One skeleton must hold everything in a camera head. Datum: head axis, z from its underside, +y back. The shell's bore radius is 20.4 mm at the foot, 19.7 at z 79.8. Front panels, 25 mm wide, bond at radius 19.7.

Screwed items (2 mm), as (x, z) and seat y: main board (±11.2, 21.2 and 56.3), −5.5; front board (±8, 62.3), −13; heat plate (±12.3, 35.5), −1.3, with wings leaving sideways over z 20–58; end-cap lugs (±10.9, 9), −12.1.

On x = 0: speaker 15 × 18 × 7, z 13.4, front y −16; lens holder 15 square, z 50.3, front y −14.5, with 2 mm foam ahead and a 13.6 mm bezel seated at y −18.2; light pipe, 3 mm flange, z 63.4, y −18.6; microphone boot 3.6 mm, z 76.

Infrared lamps: (±7.2, 71.5). Antenna 32 × 6 × 1: z 76, y 4.8–10.8. Side knock: 30 N at z 50. 300,000 yearly.

Every item can enter from the back or the front, so I make a U-shaped moulding, open behind, with all features drawn along y. Black PC-ABS stops stray light between lamps and lens. The wall is 1.4 mm.

Bosses of 4.2 mm reach back to each board's plane. Thin ribs tie the long ones to the sides. The two cap screws get 6.4 mm bosses: a side knock puts about 30 × 41 / 21.8 = 56 N on each.

Four lugs hold the lens holder with 0.04 mm of clearance on each side, so lens and bezel share one axis. The foam's seat lies 1.4 mm ahead of the holder and squeezes the 2 mm foam against dust and glare. Bezel, light pipe and microphone each sit in a closed tube. The speaker has a pocket with 0.1 mm round it.

Notches in the sides, open to the back, let the heat plate's wings and the antenna slide in.

The part in FreeCAD (millimetres):

```python
"""Frame."""

import FreeCAD as App
import Part
from FreeCAD import Vector
from math import cos, radians, sin, tan

DRAFT = 0.6
BOSS_DRAFT = 0.8
PILOT = 1.6
CLEAR = 2.3
BOSS = 4.2
HEAD_ROOM = 4.4
BOARD_T = 1
RUN = 0.3
HEAD_R = 22
HEAD_H = 81.6
SPEAKER_Z = 13.4
LENS_Z = 50.3
BEZEL_D = 13.6
LIGHT_Z = 63.4
MIC_Z = 76
MIC_D = 1.2
LUG_Z = 9
LUG_X = 10.9
LUG_Y = -12.1
FRAME_R, FRAME_T, FRAME_X, FRAME_BACK, FRAME_Z = 19.6, 1.4, 16.3, 10.8, (2.1, 79.6)
SPEAKER = (15, 18, 7)
SPEAKER_MOUTH = (12.6, 8.6)
SPEAKER_Y = -16
BEZEL_SEAT = -18.2
LIGHT_SEAT = -18.6
SEAL_Y = -15.9
LENS_D = 10
HOLDER_W = 15
HOLDER_H = 9
MAIN_Y = -5.5
MAIN_SCREW_X = 11.2
MAIN_SCREW_Z = (21.2, 56.3)
FRONT_Y = -13
FRONT_SCREW = (8, 62.3)
IR_X, IR_Z, IR_OPENING = 7.2, 71.5, (7.6, 10)
BOOT_D = 3.6
BOOT_GAP = 2
MODULE = (18, 22, 2.4)
MODULE_Z = 35.5
PAD_GAP = 0.8
ANTENNA, ANTENNA_Z = (32, 6, 1), 76  # at the back of the head's top, 15 mm from boards and spreader
SPREADER_Y = MAIN_Y + BOARD_T + MODULE[2] + PAD_GAP
SPREADER_SCREW = (12.3, MODULE_Z)
SPREADER_Z = (20, 58)
LEAD_IN = 30
SLOPE = tan(radians(DRAFT))
MAIN_SCREWS = [(i * MAIN_SCREW_X, z) for z in MAIN_SCREW_Z for i in (-1, 1)]


def pair(x, y):
    return [(-x, y), (x, y)]


def rectangle(x, y, z, width, height, corner):
    """An upright rectangular wire at y, with sharp or rounded corners."""
    signs = ((1, 1), (-1, 1), (-1, -1), (1, -1))
    if not corner:
        points = [Vector(x + i * width / 2, y, z + j * height / 2) for i, j in signs]
        return Part.makePolygon(points + points[:1])
    corners = []
    for n, (i, j) in enumerate(signs):
        cx = x + i * (width / 2 - corner)
        cz = z + j * (height / 2 - corner)
        angles = [radians(90 * n + a) for a in (0, 45, 90)]
        corners.append([Vector(cx + corner * cos(a), y, cz + corner * sin(a)) for a in angles])
    edges = []
    for arc, following in zip(corners, corners[1:] + corners[:1]):
        edges.append(Part.Arc(*arc).toShape())
        edges.append(Part.LineSegment(arc[2], following[0]).toShape())
    return Part.Wire(edges)


def block(x, y, z, size, deep, taper, corner=0):
    """A rectangle at y, run so deep toward the front, with sharp or rounded corners."""
    ends = []
    for at in (0, deep):
        inset = abs(at) * tan(radians(taper))
        radius = corner - inset if corner else 0
        ends.append(rectangle(x, y - at, z, size[0] - 2 * inset, size[1] - 2 * inset, radius))
    return Part.makeLoft(ends, True, True)


def rounds(y, places, d, deep, taper):
    """Drafted round pins at y, run so deep toward the front."""
    end_r = d / 2 - deep * tan(radians(taper))
    return [Part.makeCone(d / 2, end_r, deep, Vector(x, y, z), Vector(0, -1, 0)) for x, z in places]


def frame_body(wall):
    """The frame's U-shaped body, less so much wall."""
    back = FRAME_X - wall
    front = back - SLOPE * (HEAD_R + FRAME_BACK)
    outline = [Vector(front, -HEAD_R, 0), Vector(back, FRAME_BACK, 0),
               Vector(-back, FRAME_BACK, 0), Vector(-front, -HEAD_R, 0)]
    body = Part.Face(Part.makePolygon(outline + outline[:1])).extrude(Vector(0, 0, HEAD_H))
    bow = Part.makeCylinder(FRAME_R - wall, HEAD_H).fuse(
        Part.makeBox(2 * HEAD_R, HEAD_R, HEAD_H, Vector(-HEAD_R, 0, 0)))
    return body.common(bow).removeSplitter()


def frame_notches():
    """Where the spreader's wings and the antenna pass through the frame's sides."""
    y = SPREADER_Y - 0.5
    wings = block(0, y, sum(SPREADER_Z) / 2, (2 * HEAD_R, SPREADER_Z[1] - SPREADER_Z[0] + 1), y - HEAD_R, -DRAFT)
    y = FRAME_BACK - ANTENNA[1]
    antenna = block(0, y, ANTENNA_Z, (2 * HEAD_R, ANTENNA[2] + 0.04), y - HEAD_R, -DRAFT)
    return [wings, antenna]


def frame_openings():
    """Openings in the frame's front for sound, light, lens and cap screws, and blind cores in the heat plate's long bosses."""
    openings = [block(0, SPEAKER_Y, SPEAKER_Z, SPEAKER_MOUTH, 8, -DRAFT, corner=1)]
    for x, z in pair(IR_X, IR_Z):
        openings.append(block(x, FRONT_Y - 1, z, IR_OPENING, 8, -DRAFT, corner=1))
    for y, places, d in ((SEAL_Y, [(0, LENS_Z)], LENS_D + 1), (BEZEL_SEAT, [(0, LENS_Z)], BEZEL_D + 0.1),
                         (FRONT_Y - 2.5, [(0, LIGHT_Z)], 2.2), (LIGHT_SEAT, [(0, LIGHT_Z)], 3.2), (FRONT_Y - BOOT_GAP, [(0, MIC_Z)], MIC_D),
                         (LUG_Y, pair(LUG_X, LUG_Z), CLEAR), (LUG_Y - FRAME_T, pair(LUG_X, LUG_Z), HEAD_ROOM),
                         (SPREADER_Y - 7 - FRAME_T, pair(*SPREADER_SCREW), 2)):
        openings += rounds(y, places, d, 9, -DRAFT)
    return openings


posts = [(MAIN_SCREWS, MAIN_Y), (pair(*FRONT_SCREW), FRONT_Y), (pair(*SPREADER_SCREW), SPREADER_Y)]

# the hollow is what the posts, ribs and seats leave free inside the body
hollow = frame_body(FRAME_T)
for notch in frame_notches():
    hollow = hollow.fuse(notch)
for places, y, d in [(p, y, BOSS) for p, y in posts] + [(pair(LUG_X, LUG_Z), LUG_Y, HEAD_ROOM + 2), ([(0, LENS_Z)], SEAL_Y, BEZEL_D + 2.4),
                                                         ([(0, LIGHT_Z)], FRONT_Y - 2.5, 5), ([(0, MIC_Z)], FRONT_Y - BOOT_GAP / 2, BOOT_D + 2)]:
    for pin in rounds(y, places, d, FRAME_R + y, -BOSS_DRAFT):
        hollow = hollow.cut(pin)
for x, z, y in [(x, z, y) for p, y in posts[::2] for x, z in p]:  # ribs tie the long bosses to the sides
    hollow = hollow.cut(block(x * 1.2, y - 0.5, z, (3, 1), FRAME_R + y, -DRAFT))
hollow = hollow.cut(block(0, SPEAKER_Y + 1.5, SPEAKER_Z, (SPEAKER[0] + 3.6, SPEAKER[1] + 2.4), 6, -DRAFT))
lug_r = HOLDER_W / 2 + 0.7
for x, z, size in ((lug_r, 0, (1.3, 5)), (0, lug_r, (5, 1.3)), (-lug_r, 0, (1.3, 5)), (0, -lug_r, (5, 1.3))):  # four lugs centre the lens holder behind the bezel
    hollow = hollow.cut(block(x, FRONT_Y - RUN, LENS_Z + z, size, FRAME_R + FRONT_Y, -DRAFT))

frame = frame_body(0).cut(hollow)
frame = frame.cut(block(0, MAIN_Y - HOLDER_H + 0.6, LENS_Z, (HOLDER_W, HOLDER_W), -0.7, -LEAD_IN))
frame = frame.common(block(0, FRAME_BACK, sum(FRAME_Z) / 2, (2 * HEAD_R, FRAME_Z[1] - FRAME_Z[0]), 2 * HEAD_R, DRAFT))
for places, y in posts:
    for pilot in rounds(y, places, PILOT + 0.06, 7, DRAFT):  # the screws' pilot holes
        frame = frame.cut(pilot)
width, height = SPEAKER[0] + 0.2, SPEAKER[1] + 0.2
frame = frame.cut(Part.makeBox(width, SPEAKER[2], height, Vector(-width / 2, SPEAKER_Y, SPEAKER_Z - height / 2)))
frame = frame.cut(Part.makeCylinder(BOOT_D / 2, BOOT_GAP, Vector(0, FRONT_Y, MIC_Z), Vector(0, -1, 0)))
for opening in frame_openings():
    frame = frame.cut(opening)

result = frame.removeSplitter()
Part.show(result)
```
